A drone's rotor motor needs a carrier underneath that passes its pull into the frame around it.

Take the motor's underside as z = 0 and its axis as centre. The foot is 32 mm across and 4 mm thick, with four through M3 threads on a 25 mm circle at 45°. Windings lie above the foot, so no screw may stand out of its top. In the middle, a retaining clip 7 mm across and the shaft's end hang below the foot, to z = -2.2.

The frame's underside is also at z = 0. It offers four M2.5 threads on a 49 mm circle at 45°.

Lift is 23 N, torque 0.56 N m. The motor is cooled by outside air. Quantity: 6,000 a year, for use at -10 to 50 °C.

Both faces lie in one plane, so a flat plate does the job. I laser cut it from 2 mm 7075.

The thickness suits the screws: an M3 x 6 passes 2 mm of plate and fills the 4 mm foot without reaching the windings.

The outline starts as a rounded square just large enough for the 49 mm circle. Four scallops turn it into a cross with its arms on the diagonals, where the screws are. They stop 16.8 mm from the centre, so the 32 mm foot still rests on metal all round its rim, and they open the motor's surroundings to air.

Each arm carries about 5.8 N over the 8.5 mm from foot to screw. Across 17 mm of width that is some 4 MPa. A 10 mm hole in the middle clears the clip and shaft.

The model, in build123d:

```python
"""Motor plate. Here z = 0 is its underside; the motor and frame sit on its top, at z = 2, which is the brief's z = 0."""

import math
from build123d import *

CLEAR = {2: 2.4, 2.5: 2.9, 3: 3.4, 4: 4.5}
EAR_R = 3.5
EAR_CIRCLE = 49
MOTOR_PLATE_T, MOTOR_CIRCLE = 2, 25  # four M3 on a 25 circle, as usual on motors of this size


def polar(radius, angle):
    return radius * math.cos(math.radians(angle)), radius * math.sin(math.radians(angle))


def around(diameter, count=4, start=45):
    return [polar(diameter / 2, start + 360 * k / count) for k in range(count)]


with BuildPart() as plate:
    with BuildSketch() as outline:
        side = EAR_CIRCLE / math.sqrt(2) + 2 * EAR_R
        RectangleRounded(side, side, EAR_R)
        with PolarLocations(side / 2 + 17, 4):
            Circle(21, mode=Mode.SUBTRACT)
        Circle(5, mode=Mode.SUBTRACT)
        with Locations(*around(EAR_CIRCLE)):
            Circle(CLEAR[2.5] / 2, mode=Mode.SUBTRACT)
        with Locations(*around(MOTOR_CIRCLE)):
            Circle(CLEAR[3] / 2, mode=Mode.SUBTRACT)
    extrude(amount=MOTOR_PLATE_T)

result = plate.part
```
